- Carries current from a clamped wire into a circuit board, in a screw terminal; 600,000 a year.
- Datum: X outward from the screw's axis, Z from the product's back face.
- An M3 screw presses on one face at X 0, Z 3.1, with 1,000 N. The wire is squeezed against the other face.
- The clamp's cage surrounds bar and wire from X -2.4 to 2.4. It is 3.1 wide inside, centred on Z 3.1, and 3.7 high, of which the wire needs 2.8.
- The board lies at Z 1.7 to 2.7 and ends at X -4.7 towards the screw, with 1.45 mm holes at X -6.4 and -10.4 for soldering. The bar must stand straight in them unaided.
- The front wall is at Z 5.4.
- Wires from 0.2 mm² must not slip.
- 0.22 A constantly; surges (8/20 µs) of 5 kA, or 10 kA in the reference terminal.
- One piece must serve left-hand and right-hand terminals.

Of the cage's 3.7 mm height the wire needs 2.8 mm, which leaves 0.9 mm. A bar 0.8 mm thick fits with 0.1 mm to spare. It is 2.6 mm wide, so the cage clears it by 0.25 mm on each side.

Tinned brass conducts, solders and stamps well. The screw presses straight over the wire, so the bar is squeezed more than bent. Its section is 2.1 mm², and 1.8 mm² at a groove.

Five grooves, 0.2 mm deep, are coined across the wire's path. They alternate between the two faces, because the bar is turned over for the other side of the product, so two or three of them face the wire. They are 1.3 mm long, half the bar's width, so a wire of 0.2 mm², 0.5 mm thick, can lie beside them. Friction holds it then: half the screw's 1,000 N, at a coefficient of 0.2 on two faces, gives 200 N, and such a wire breaks at about 50 N.

Inward of the cage the bar steps towards the front wall and rests on the board by the roots of its pins. Two pins, 1.2 x 0.8 mm, measure 1.44 mm corner to corner and so fill the 1.45 mm holes.

The three roots have a radius of 0.1 mm, which starts level with the board, so the bar comes down onto the holes' rims. Its front edge, at Z 5.3, then clears the front wall by 0.1 mm. A radius of 0.4 mm would jam in the rims and hold the bar about 0.25 mm high, with its front edge 0.15 mm into the front wall.

CAD program (build123d, mm):

```python
"""Current bar. Grooved on its two faces in turn, so that it serves on either side of the product.

Drawn flat: X runs outward from the screw's axis, Y is the brief's Z, and Z runs through the thickness.
"""

from build123d import *

CUT = Mode.SUBTRACT
WIDTH = 6.2
SKIN = 0.8
MID, INNER = WIDTH / 2, WIDTH - SKIN
BAR_T = 0.8
BAR_W = 2.6
BAR_PINS = (-6.4, -10.4)
BAR_PIN_W = 1.2
BAR_ROOT_R = 0.1  # starts level with the board; a larger one jams in the holes
SERRATIONS, SERRATION = (-2, -1.2, -0.4, 0.4, 1.2), (0.3, 1.3, 0.2)
BOARD_Z, BOARD_T, PIN_END = 1.7, 1, 1
DECK = BOARD_Z + BOARD_T
PIN = [(-1, DECK + 0.1), (-1, PIN_END), (1, PIN_END), (1, DECK + 0.1)]
BAR_EDGE = [
    (2.4, MID - BAR_W / 2, 0.4), (2.4, MID + BAR_W / 2, 0.4), (-2.7, MID + BAR_W / 2, 0.4), (-2.7, INNER - 0.1, 0.4),
    (BAR_PINS[1] - BAR_PIN_W / 2, INNER - 0.1, 0.4),
    *[(x + s * BAR_PIN_W / 2, z, BAR_ROOT_R if z > DECK else 0.4) for x in BAR_PINS[::-1] for s, z in PIN][1:],
    (-4.2, DECK, 0.3), (-4.2, MID - BAR_W / 2, 0.4)]


def outline(*points):
    """A face through corners (x, y) or (x, y, fillet). A lone number makes that side an arc of this radius."""
    with BuildSketch() as face:
        with BuildLine():
            start, radius = points[0][:2], 0
            for point in (*points[1:], points[0]):
                if isinstance(point, tuple):
                    RadiusArc(start, point[:2], -radius) if radius else Line(start, point[:2])
                    start, radius = point[:2], 0
                else:
                    radius = point
        make_face()
        for x, y, r in (p for p in points if isinstance(p, tuple) and len(p) == 3):
            fillet(face.vertices().sort_by_distance((x, y, 0))[0], r)
    return face.sketch


def discs(d, at):
    with BuildSketch() as face:
        with Locations(*at):
            Circle(d / 2)
    return face.sketch


def flat(edge, thickness, *holes):
    with BuildPart() as sheet:
        with BuildSketch():
            add(outline(*edge))
            for d, places in holes:
                add(discs(d, places), mode=CUT)
        extrude(amount=thickness)
    return sheet.part


width, length, depth = SERRATION
with BuildPart() as bar:
    add(flat(BAR_EDGE, BAR_T))
    with Locations(*[(x, MID, n % 2 * BAR_T) for n, x in enumerate(SERRATIONS)]):
        Box(width, length, 2 * depth, mode=CUT)

result = bar.part
```
